Design the body of a floor robot's left drive arm. Datum: pivot axis at the motor's face; x to the wheel axle, y up, z outboard.

The motor, 27.7 across, fills z −33 to 0, with a 10 mm boss and M2.5 holes at y ±8. The inboard pivot bore is 30.85, in a wall at z −24.5 to −22.5 that also limits inward float. Gear pins of 2 mm stand at x 15 and 30, with wheels of radius 12.4. At x 52 are a 16 × 5 bearing at z 1 to 6 and a gear of radius 18.2. The wheel, 70 across, turns inboard of them at z −21 to −1. A screwed cover with the outer pivot closes the case at z 16.

A 19 N spring hooks on at radius 24, 113.6° from x, z 7, through a roof slot at z 3.6 to 16.6. A housing rib 21.2 above the axle takes 25 N. The slot's end stops the arm after a 36° drop. There the case must also push a switch's plunger in by 2; its free tip lies at x 6.6, y 23.3, z 15.3 of the raised arm. The motor runs warm. 60,000 a year.

Gear centres must hold beside a warm motor while a spring pulls all the time. That asks for a stiff plastic that creeps little, so the case is moulded in 30 % glass-filled nylon.

It is an open box, 16 deep, with a 2 mm floor and 1.8 mm walls. Its wheel end has a radius of 21.2 and so meets the housing's rib directly; most of the weight bypasses the pivot.

The motor sits in a tube that is also the inboard journal. It tapers to about 30.6 in the 30.85 bore. Three ribs along it end just short of the wall and stop the arm inboard.

The bearing lies in a ring 19.8 across, against a 1 mm shoulder.

A horn 3.8 thick carries the spring's pin, 4.1 across on a 6.5 shoulder. At the shoulder's root the spring gives 19 N × 5.2 mm = 99 N mm, about 4 MPa. The horn's flank also meets the slot's end at full drop, where its tip pushes the switch's plunger in by 2 mm.

CAD program (build123d, mm):

```python
"""Left arm case."""

import math
from build123d import *

def sin(angle):
    return math.sin(math.radians(angle))


def cos(angle):
    return math.cos(math.radians(angle))


def tan(angle):
    return math.tan(math.radians(angle))


def polar(radius, angle, about=(0, 0)):
    return (about[0] + radius * cos(angle), about[1] + radius * sin(angle))


DRAFT = 1
ROUND = 0.6
THIN = 2
GRIP, PIN_GRIP = 0.08, 0.03               # interference of a bearing or bush, and of a pin, in its moulded seat; each is also knurled, or shut in at both ends
LAND = 2.8                                # the straight part of a bearing's seat
SMALL_PILOT = 1.75
COVE = 1                                  # radius of the inside corners between walls
ARM_SLOPE = 6.6
FINE_M, FINAL_M = 0.5, 0.8                # gear modules
PINION_Z = 12
WHEEL_Z = 48
FINAL_PINION_Z = 11
FINAL_Z = 44
FINE_STEP = FINE_M * (PINION_Z + WHEEL_Z) / 2
ARM = 2 * FINE_STEP + FINAL_M * (FINAL_PINION_Z + FINAL_Z) / 2
CASE_X, CASE_DEPTH = 126, 16              # the gear case's inboard face (z = 0 here), from the robot's middle, and its depth
ARM_SCREWS = [(-9.6, 0), (22.5, 15.5), (22.5, -15.5), (ARM + 22.3, 0)]
HORN = polar(24, 90 + 17 + ARM_SLOPE)     # spring pin, in the arm's plane
WHEEL_SPRING_X = 133
WELL = (101.5, 148.4, -85.5, 24)          # outside of the wheel housing: two places across the robot, from its middle like WHEEL_SPRING_X, and two along it


def slab(x0, x1, y0, y1, r=0):
    with BuildSketch() as s:
        with Locations(((x0 + x1) / 2, (y0 + y1) / 2)):
            if r:
                RectangleRounded(abs(x1 - x0), abs(y1 - y0), r)
            else:
                Rectangle(abs(x1 - x0), abs(y1 - y0))
    return s.sketch


def outline(*corners):
    """A polygon; a third number rounds that corner."""
    if sum(a[0] * b[1] - a[1] * b[0] for a, b in zip(corners, corners[1:] + corners[:1])) < 0:
        corners = corners[::-1]
    with BuildSketch() as s:
        Polygon(*[c[:2] for c in corners], align=None)
        for c in corners:
            if len(c) > 2:
                fillet(s.vertices().sort_by_distance((*c[:2], 0))[0], c[2])
    return s.sketch


def belt(*circles):
    """The hull of circles (x, radius) that stand in a row on the x axis."""
    leans = [math.degrees(math.acos((r0 - r1) / (x1 - x0))) for (x0, r0), (x1, r1) in zip(circles, circles[1:])]
    turns = [180, *leans, 0]
    with BuildSketch() as s:
        with BuildLine():
            for k, (x, r) in enumerate(circles):
                CenterArc((x, 0), r, turns[k + 1], turns[k] - turns[k + 1])
                if k:
                    Line(polar(circles[k - 1][1], turns[k], (circles[k - 1][0], 0)), polar(r, turns[k], (x, 0)))
            mirror(about=Plane.XZ)
        make_face()
    return s.sketch


def drafted(sketch, z0, z1, draft=DRAFT):
    """The faces of a sketch, or of a list of sketches, as solids from height z0 to z1, growing slimmer toward z1."""
    solids = []
    for face in [f for s in (sketch if isinstance(sketch, list) else [sketch]) for f in s.faces()]:
        face = face if face.normal_at().Z > 0 else -face
        way = (0, 0, abs(z1 - z0))
        solid = Solid.extrude_taper(face, way, draft) if draft else Solid.extrude(face, way)
        solids.append(Pos(0, 0, z0) * (solid if z1 > z0 else solid.mirror(Plane.XY)))
    return solids


def eased(solid, z, r):
    """The solid with its edges at height z rounded."""
    return solid.fillet(r, solid.edges().filter_by_position(Axis.Z, z - 0.01, z + 0.01)) if r else solid


def coved(solid, z0, z1, r):
    """The solid that stands on z0 and reaches to z1, with a fillet of radius r round its root."""
    if not r:
        return solid
    ground = Solid.make_box(999, 999, 2, Plane((-500, -500, z0 - 2 * (z1 > z0))))
    joined = solid.fuse(ground)
    roots = [edge for edge in joined.edges().filter_by_position(Axis.Z, z0 - 0.01, z0 + 0.01) if edge.length < 990]
    return joined.fillet(r, roots).cut(ground)


def boss(sketch, z0, z1, draft=DRAFT, on=Plane.XY, root=0):
    add([on * coved(s, z0, z1, root) for s in drafted(sketch, z0, z1, draft)])


def pocket(sketch, z0, z1, draft=DRAFT, on=Plane.XY, floor=0):
    add([on * eased(s, z1, floor) for s in drafted(sketch, z0, z1, draft)], mode=Mode.SUBTRACT)


def cones(points, d, z0, z1, draft):
    start = [Plane((*p, z0), x_dir=(1, 0, 0), z_dir=(0, 0, z1 - z0)) for p in points]
    h = abs(z1 - z0)
    return [Solid.make_cone(d / 2, d / 2 - h * tan(draft), h, s) if draft else Solid.make_cylinder(d / 2, h, s) for s in start]


def posts(points, d, z0, z1, draft=DRAFT, on=Plane.XY, root=0):
    add([on * coved(c, z0, z1, root) for c in cones(points, d, z0, z1, draft)])


def holes(points, d, z0, z1, draft=0, lead=0, on=Plane.XY):
    """Holes of diameter d at z0; lead is the chamfer at that mouth."""
    h, way = abs(z1 - z0), math.copysign(1, z1 - z0)
    mouth = [(d / 2 + lead, z0), (d / 2 - lead * tan(draft), z0 + way * lead)] if lead else [(d / 2, z0)]
    drill = turned((0, z0), *mouth, (d / 2 - h * tan(draft), z1), (0, z1))
    add([on * (Pos(*at) * drill) for at in points], mode=Mode.SUBTRACT)


def pilots(points, d, z0, z1, on=Plane.XY):
    """Drafted holes for thread-forming screws, which enter at z0."""
    holes(points, d + 0.05, z0, z1, ROUND, 0.3, on)


def bearing_seat(points, d, z0, z1):
    """A tapered mouth at z0 leads to a straight land that grips the outer ring against the shoulder at z1."""
    land = z1 + math.copysign(LAND, z0 - z1)
    add([turned((0, z0), (d / 2 + 0.2, z0), ((d - GRIP) / 2, land), ((d - GRIP) / 2, z1), (0, z1), at=at) for at in points], mode=Mode.SUBTRACT)


def turned(*corners, arc=360, start=0, at=(0, 0)):
    """A profile (radius, z) revolved about an upright axis."""
    face = Plane.XZ * outline(*corners).face()
    return Pos(*at) * Rot(0, 0, start) * Solid.revolve(face, arc, Axis.Z)


O = [(0, 0)]
GEAR_1 = 2.7
GEAR_2 = 6.6
MOTOR_SCREWS = [(0, 8), (0, -8)]             # M2.5 at 16, the face of 365, 385 and 390 motors
MOTOR_NOSE = 10.1                            # takes their 10 mm bearing boss
HORN_ROOT = (13.5, 5.5)                      # where the horn's root circle stands, and its radius


def arm_plan(inset):
    return belt((0, 15.8 - inset), (ARM, 21.2 - inset))


with BuildPart() as p:
    boss(arm_plan(0), CASE_DEPTH, 0, ROUND)
    posts(ARM_SCREWS, 4.8, CASE_DEPTH, 0, ROUND)
    # horn with the spring's pin
    lean = math.degrees(math.atan2(HORN[1], HORN[0]))
    boss(Rot(0, 0, lean) * belt(HORN_ROOT, (math.hypot(*HORN), 3.5)), CASE_DEPTH, CASE_DEPTH - 3.8, ROUND)
    hook = WHEEL_SPRING_X - CASE_X
    posts([HORN], 6.5, CASE_DEPTH - 3.8, hook + 1, 2)
    posts([HORN], 4.1, hook + 1, hook - 2.5, ROUND)
    holes([HORN], 3, CASE_DEPTH, hook + 3, 2)
    # tube round the motor: the arm's inboard journal
    posts(O, 31.1, 0, WELL[0] - CASE_X - 1, ROUND)
    # three ribs along it end 0.3 to 0.4 from the housing's wall, which leans a little, and stop the arm inboard
    boss([Rot(0, 0, a) * slab(14, 18.3, -1.3, 1.3) for a in (60, 255, 310)], CASE_DEPTH, WELL[0] + THIN + 0.45 - CASE_X, ROUND)
    holes(O, 28.35, WELL[0] - CASE_X - 1, 0, ROUND, lead=0.3)
    pocket(arm_plan(1.8), CASE_DEPTH, THIN, floor=COVE)
    posts(ARM_SCREWS[:3], 4.4, CASE_DEPTH, THIN, -ROUND)
    pilots(ARM_SCREWS, SMALL_PILOT, CASE_DEPTH, THIN)
    holes(O, MOTOR_NOSE, 0, THIN)
    holes(MOTOR_SCREWS, 2.7, 0, THIN)
    # pins of the two middle gears, seat of the 688 bearing
    for k, top in ((1, GEAR_1 - 0.2), (2, GEAR_2 - 0.2)):
        posts([(k * FINE_STEP, 0)], 4.6, THIN, top, 2)
        holes([(k * FINE_STEP, 0)], 2 - PIN_GRIP / 2, top, 0.9, lead=0.25)
    posts([(ARM, 0)], 19.8, THIN, 6.1, 2, root=COVE)
    bearing_seat([(ARM, 0)], 16, 6.1, 1)
    holes([(ARM, 0)], 13, 0, 1)

result = p.part
```
